Please design the piece that holds a levelling foot at the end of an outrigger. The outrigger is a 60 × 60 × 5 mm steel tube, drilled 30 mm through its top and bottom walls. The foot has an M20 stud and a lock nut that tightens against the underside. In the worst case one foot carries 4.5 kN. Before the machine is rolled away, the operator screws the foot up by 100 mm, so the stud must be free to come out at the top. The foot should not wobble when it is unlocked. The floor is wet with coolant at times. Four go on each machine, 240 a year.

The tube wall is only 5 mm, two turns of an M20 thread, so the thread needs a body of its own. A solid S235 bar, 29.7 mm in diameter and 60 mm long, fills both drilled holes and is welded at each. It ties the two walls together, and its lower end gives the lock nut a flat seat.

M20 is tapped right through. The stud can then rise out of the top for rolling, and the long thread steadies the foot while the nut is loose. About 4.8 mm of wall remains round the thread, and 4.5 kN is a small load for it.

The bar is turned to size with 0.5 mm chamfers. The lower weld is ground flush with the tube, because the lock nut is 30 mm across flats and would otherwise sit on the bead. The upper weld stays as laid, and can carry the foot alone: 1 mm of throat round 93 mm takes 4.5 kN at about 48 MPa. The bar is tapped after welding, because the heat would distort a finished thread.

The part in OpenSCAD (millimetres):

```openscad
// Foot boss.

$fn = 96;

LEG = 60;
LEG_INSERT = 30;
TAP = 20;  // M20, through
eps = 0.01;

module rod(d, length, edge = 0.5) {
    rotate_extrude()
        polygon([
            [0, 0],
            [d / 2 - edge, 0],
            [d / 2, edge],
            [d / 2, length - edge],
            [d / 2 - edge, length],
            [0, length]
        ]);
}

difference() {
    rod(LEG_INSERT - 0.3, LEG);
    translate([0, 0, -eps])
        cylinder(d = TAP, h = LEG + 2 * eps);
}
```
